Under the speed controller of a small quadcopter, bare solder points face the frame plate 2 mm below. The standard plate is an insulator, but a spare in carbon laminate, which conducts, is to fit the same aircraft. We want a barrier between the two that suits either plate.

Measured from the plate's centre, nose toward +y: the board is 28 mm long and 30.8 wide. It stands on four dampers, 4.6 mm across, at (±10, ±10), which must sit directly on the plate. The plate's side windows start at x = ±11.5 and its tail edge is at y = -14. A 9 x 14 mm hole lies in the middle; rubber buttons below come within 0.2 mm of the plate's top face. The barrier must stay put through vibration and crashes. 5,000 a year.

Polyester film insulates at any thickness that can be handled, so 0.25 mm is ample and leaves 1.75 mm of air under the board. Bought as self-adhesive strip and die-cut, it needs no fastener and cannot shift in a crash.

The outline is a cross, 22 mm wide and 28 long. Its notched corners begin 7.3 mm from the centre lines and so clear the dampers by 0.4 mm. The width stops 0.5 mm short of the side windows, and the length ends flush with the plate's tail edge, so no sticky border overhangs. The middle runs unbroken over the plate's hole and separates the board from the buttons below. Corners are rounded by 1 mm so that they do not lift. The plate stays bare around the dampers, so solder points should keep away from there.

The part in CadQuery (millimetres):

```python
"""Insulating film."""

import cadquery as cq

FILM, FILM_R, FILM_NOTCH = (22, 28, 0.25), 1, 7.3

width, length, thickness = FILM

# A cross that lies between the four dampers.
film = (
    cq.Workplane("XY")
    .rect(width, 2 * FILM_NOTCH)
    .extrude(thickness)
    .union(cq.Workplane("XY").rect(2 * FILM_NOTCH, length).extrude(thickness))
    .edges("|Z")
    .fillet(FILM_R)
)

result = film
```
